A delivery robot must see the platform's edge when it reverses. A small range sensor behind the right rear of its painted plastic cover watches the floor, and this piece aims it. 50 are needed a year.

Datum: the middle of the sensor's face; y points astern, z up, in mm.

- Sensor: a plain barrel, 10 in diameter and 24 long. It looks straight astern, 14° below level. One degree of error moves its spot on the floor by more than 50 mm.
- Cover: 4 thick, with an 18 hole on the y axis. Its inside lies about 5 astern of the datum, and slants forward by about 20° toward the robot's right side.
- No screw may show on the cover.
- The cover moves and shakes with knocks; the sensor weighs 6 g.

The aim has to be built into the piece, because a fitter can't set one degree by eye behind a curved cover. Printed PA12 can follow the cover's inside and hold the tilted bore in the same solid, with no tool to pay for at 50 a year.

A round pad, 32 mm across, surrounds the 18 mm hole and leaves a 7 mm ring for adhesive. Its astern face copies the cover with a 0.05 mm bond line, so the slant also keeps it from being bonded at the wrong angle.

From the pad a 15 mm tube runs back along the beam for the barrel's full 24 mm. The bore is 10.3 mm, which lets the sensor slide in from behind and be bonded. It runs on through the pad, so nothing stands in the beam.

CAD program (build123d, mm):

```python
"""Right sensor holder.

Drawn where it stands in the robot: the origin is on the floor, midway between the wheels, and the middle of the sensor's face is at (-222, 342, 206).
"""

import math
from bisect import bisect
from functools import cache
from itertools import accumulate
from build123d import *

WALL = 4  # formed shells
BASE_ROWS = [(84, 280, -423, 366, 8), (125, 279, -422, 365, 8), (165, 278, -421, 364, 8), (197, 277, -418, 362, 8), (222, 276, -407, 360, 7.6),
             (252, 274, -404, 356, 7.3), (279, 267, -392, 348, 7), (300, 256, -366, 333, 6.5), (314, 242, -330, 307, 5.8), (322, 224, -304, 268, 5),
             (322, 202, -292, 222, 4.2), (316, 180, -278, 180, 3.6), (315, 130, -210, 115, 3), (315, 70, -115, 45, 2.5), (315, 10, -45, -25, 2)]
EYE_D = 10
EYE_LONG = 24
EYE_HOLE = 18
GLUE = 0.05
TRACK = 444
REAR_EYE = (TRACK / 2, 342, 206, 90, 14)


def power(v, n):
    return math.copysign(abs(v) ** n, v)


def spaced(points, count):
    """count + 1 points at even steps along a fine polyline."""
    run = [0, *accumulate(math.dist(a, b) for a, b in zip(points, points[1:]))]
    out = []
    for k in range(count + 1):
        s = run[-1] * k / count
        i = min(bisect(run, s), len(run) - 1)
        t = (s - run[i - 1]) / (run[i] - run[i - 1])
        out.append(tuple(a + (b - a) * t for a, b in zip(points[i - 1], points[i])))
    return out


def egg(half, mid, top, bottom, upper, lower, count=48, across=None):
    """Points round an outline that is widest at mid; upper and lower say how full it is (2: an ellipse)."""
    fine = []
    for k in range(1441):
        s, c = math.sin(k * math.pi / 720), -math.cos(k * math.pi / 720)
        n = upper if c > 0 else lower
        fine.append((half * power(round(s, 12), 2 / (across or n)), mid + (top - mid if c > 0 else mid - bottom) * power(round(c, 12), 2 / n)))
    return spaced(fine, count)[:-1]


def base_row(t):
    """The plan at t along a smooth curve that the rows pull toward themselves."""
    rows = [tuple(2 * a - b for a, b in zip(BASE_ROWS[0], BASE_ROWS[1])), *BASE_ROWS, tuple(2 * a - b for a, b in zip(BASE_ROWS[-1], BASE_ROWS[-2]))]
    i = min(int(t), len(BASE_ROWS) - 2)
    u = t - i
    pulls = ((1 - u) ** 3, 3 * u ** 3 - 6 * u * u + 4, -3 * u ** 3 + 3 * u * u + 3 * u + 1, u ** 3)
    return [sum(p * r[k] for p, r in zip(pulls, rows[i:i + 4])) / 6 for k in range(5)]


@cache
def base_net():
    """Ribs from the middle of the deck out and down to the skirt."""
    rings = []
    for k in range(2 * len(BASE_ROWS) - 2, -1, -1):
        z, half, front, back, full = base_row(k / 2)
        rings.append([(x, -y, z) for x, y in egg(half, -(front + back) / 2, -front, -back, full, full, 80)])
    return [list(rib) for rib in zip(*rings)]


def normals(ribs, pull):
    """Outward normals of a net; along the rim they lie square to the pull."""
    out, last = [], len(ribs[0]) - 1
    for i, rib in enumerate(ribs):
        ahead, behind = ribs[(i + 1) % len(ribs)], ribs[i - 1]
        out.append([(Vector(rib[min(k + 1, last)]) - Vector(rib[max(k - 1, 0)])).cross(Vector(ahead[k]) - Vector(behind[k])).normalized() for k in range(last + 1)])
    sign = math.copysign(1, out[0][0].dot(pull))
    pole = sum((rib[0] for rib in out), Vector()).normalized() * sign
    return [[pole, *(n * sign for n in rib[1:-1]), (rib[-1] - pull * rib[-1].dot(pull)).normalized() * sign] for rib in out]


def skin(ribs, pull, offset):
    """The solid under a net, with its surface moved out by offset. An inner one runs 1 past the rim."""
    pull = Vector(pull)
    ways = normals(ribs, pull)
    moved = [[Vector(p) + n * offset for p, n in zip(*pair)] for pair in zip(ribs, ways)]
    pole = ways[0][0]
    level = sum(rib[0].dot(pole) for rib in moved) / len(moved)
    for rib in moved:
        rib[0] += pole * (level - rib[0].dot(pole))
        rib[-1] -= pull * (offset < 0)
    rings = [Wire([Edge.make_spline(list(ring), periodic=True, parameters=list(range(len(ring) + 1)))]) for ring in zip(*moved)]
    return Solid.make_loft(rings)


base_skin = cache(lambda offset=0: skin(base_net(), (0, 0, 1), offset))
X, Y, Z = Vector(1, 0, 0), Vector(0, 1, 0), Vector(0, 0, 1)
CUT, KEEP = Mode.SUBTRACT, Mode.INTERSECT


def rounds(points, d, start, end, along="z"):
    """Cylinders along an axis from start to end; points give the other two coordinates, in x, y, z order."""
    low, k = min(start, end), "xyz".index(along)
    return [Solid.make_cylinder(d / 2, abs(end - start), Plane((*p[:k], low, *p[k:]), z_dir=(X, Y, Z)[k])) for p in points]


def eye(at, sx=1, sy=1):
    """A floor sensor's face, looking along its beam; sx and sy mirror it."""
    (x, y, z), (turn, dip) = at[:3], map(math.radians, at[3:])
    return Plane((sx * x, sy * y, z), z_dir=(sx * math.cos(turn) * math.cos(dip), sy * math.sin(turn) * math.cos(dip), -math.sin(dip)))


def behind(plane, d, start, end):
    return Solid.make_cylinder(d / 2, end - start, plane.offset(-end))


@cache
def make_left_sensor_holder():
    """Bonded behind its hole in the cover, it aims a rear floor sensor."""
    plane = eye(REAR_EYE)
    with BuildPart() as part:
        add([*rounds([REAR_EYE[::2]], EYE_HOLE + 14, REAR_EYE[1] - 9, 370, "y"), behind(plane, EYE_D + 5, 0, EYE_LONG)])
        add(base_skin(-WALL - GLUE), mode=KEEP)
        add(behind(plane, EYE_D + 0.3, -20, EYE_LONG + 5), mode=CUT)
    return part.part


with BuildPart() as part:
    add(make_left_sensor_holder().mirror(Plane.YZ))

result = part.part
```
